- Grips round parts 45 to 54 mm across, at the bottom of nests 30 mm deep, where only the top 2.5 mm of each part stands free. Two fingers face each other.
- Datum: gripper centreline and the jaw's mounting face, jaw closed. Each jaw opens 6 mm outward.
- Jaw: face from 10 to 32 mm out; M4 threads at 14 and 27 mm; round each, a 6 mm centring sleeve stands 1.5 mm proud. Screws may enter at most 8 mm.
- A cover sheet reaches 9.5 mm out and hangs 0.5 mm below the mounting face.
- Load at the tip: up to 310 N outward, if this finger meets the part first.
- Mass counts, since the finger rides on a robot.
- 3,000 a year.

To take both 45 and 54 mm parts with 6 mm of travel, the closed gripping face must lie between 21 and 22.5 mm from the centre. I put it at 21.7. The tip is 34 mm below the jaw, and the gripping step is 3 mm high, so the free top of the part fits under the ledge above it.

The firm place to hang the leg is round the inner screw, 14 mm out, so the leg leans outward 1 in 2 from a root 11.7 mm thick. The leg's weakest section is at the knee, where the 7.5 mm screw bore cuts into it. There 310 N acts 21.5 mm away and gives about 65 MPa, which 7075 carries easily.

A foot 3 mm thick runs out to the second screw. That screw sits above the leg, so it goes in from the side, and a 3.5 mm hole through the leg lets a straight driver reach it. Counterbores take the sleeves, and 1 mm of relief clears the cover sheet. Milled from the side, anodised black.

The part in OpenSCAD (millimetres):

```openscad
// Finger. x counts from the gripper's centreline and z upward from the fingertip; the jaw's mounting face is at z = 34.

$fn = 96;
eps = 0.01;

REACH = 35;  // from the housing's underside to the fingertips
EDGE = 0.3;  // edge breaks and lead-ins
SLEEVE_END_PLAY = 0.2;
JAW_PAD_X = 10;
JAW_OUT_X = 32;
JAW_FACE_Z = -1;  // from the housing's underside, not from the fingertip
INNER_SCREW_X = 14;
OUTER_SCREW_X = 27;
SLEEVE_D = 6;
SLEEVE_L = 4;
SLEEVE_SUNK = 2.5;
FINGER_W = 14.5;
FINGER_H = REACH + JAW_FACE_Z;
ROOT_IN_X = 9;
ROOT_OUT_X = 20.7;
GRIP_X = 21.7;
TIP_OUT_X = 30.3;
GRIP_H = 3;
ANKLE_H = 6;
KNEE_H = 23;
LEAN = 0.5;
TIP_R = 1.5;
FOOT_W = 9;
FOOT_T = 3;
FOOT_R = 1.5;
FINGER_RELIEF = 1;  // clears the cover sheet
FINGER_HOLE_D = 4.5;
FINGER_BORE_D = 7.5;
KEY_HOLE_D = 3.5;  // through the leg, for a straight driver to the outer screw
FINGER_SEAT = SLEEVE_L - SLEEVE_SUNK + SLEEVE_END_PLAY;
SIDES = [1, -1];
FINGER_SCREWS = [[INNER_SCREW_X, 0], [OUTER_SCREW_X, 0]];

// Points of the arc that rounds corner p, between its neighbours a and b.
function fillet(a, p, b, r) =
    let (
        u = (a - p) / norm(a - p),
        v = (b - p) / norm(b - p),
        half = acos(u * v) / 2,
        centre = p + (u + v) / norm(u + v) * r / sin(half),
        from = p + u * r / tan(half) - centre,
        start = atan2(from.y, from.x),
        turn = (u.x * v.y - u.y * v.x < 0 ? 1 : -1) * (180 - 2 * half),
        steps = ceil($fn * abs(turn) / 360)
    )
    [for (i = [0:steps]) centre + r * [cos(start + turn * i / steps), sin(start + turn * i / steps)]];

// A polygon from (x, y, corner radius) points.
module rounded_polygon(corners) {
    n = len(corners);
    points = [for (c = corners) [c[0], c[1]]];
    polygon([for (i = [0:n - 1])
        each corners[i][2] > 0
            ? fillet(points[(i + n - 1) % n], points[i], points[(i + 1) % n], corners[i][2])
            : [points[i]]]);
}

// A flat-bottomed seat with a lead-in, down from z = 0.
module seat(d, depth, lead = EDGE) {
    translate([0, 0, -depth])
        cylinder(d = d, h = depth + eps);
    translate([0, 0, -lead])
        cylinder(d1 = d, d2 = d + 2 * (lead + eps), h = lead + eps);
}

FINGER_OUTLINE = [
    [ROOT_OUT_X, 0, 0],
    [TIP_OUT_X, 0, TIP_R],
    [TIP_OUT_X, KNEE_H - (TIP_OUT_X - ROOT_OUT_X) / LEAN, TIP_R],
    [ROOT_OUT_X, KNEE_H, 0],
    [ROOT_OUT_X, FINGER_H - FOOT_T, FOOT_R],
    [JAW_OUT_X, FINGER_H - FOOT_T, 0],
    [JAW_OUT_X, FINGER_H, 0],
    [ROOT_IN_X, FINGER_H, 0],
    [ROOT_IN_X, ANKLE_H + (ROOT_OUT_X - ROOT_IN_X) / LEAN, 0],
    [ROOT_OUT_X, ANKLE_H, 0]
];

module finger() {
    difference() {
        rotate([90, 0, 0])
            linear_extrude(FINGER_W, center = true)
                rounded_polygon(FINGER_OUTLINE);

        // Gripping step, relief for the cover sheet, and the flanks of the foot
        translate([0, -FINGER_W / 2 - eps, -eps])
            cube([GRIP_X, FINGER_W + 2 * eps, GRIP_H + eps]);
        translate([0, -FINGER_W / 2 - eps, FINGER_H - FINGER_RELIEF])
            cube([JAW_PAD_X, FINGER_W + 2 * eps, FINGER_RELIEF + eps]);
        for (side = SIDES)
            translate([ROOT_OUT_X, side * FOOT_W - FOOT_W / 2, KNEE_H])
                cube([JAW_OUT_X, FOOT_W, FINGER_H]);

        // Screw holes and sleeve seats
        for (p = FINGER_SCREWS)
            translate([p.x, p.y, FINGER_H]) {
                translate([0, 0, -FOOT_T - eps])
                    cylinder(d = FINGER_HOLE_D, h = FOOT_T + 2 * eps);
                seat(SLEEVE_D, FINGER_SEAT);
            }
        translate([INNER_SCREW_X, 0, 0])
            cylinder(d = FINGER_BORE_D, h = FINGER_H - FOOT_T);
        translate([OUTER_SCREW_X, 0, -eps])
            cylinder(d = KEY_HOLE_D, h = KNEE_H + eps);
    }
}

finger();
```
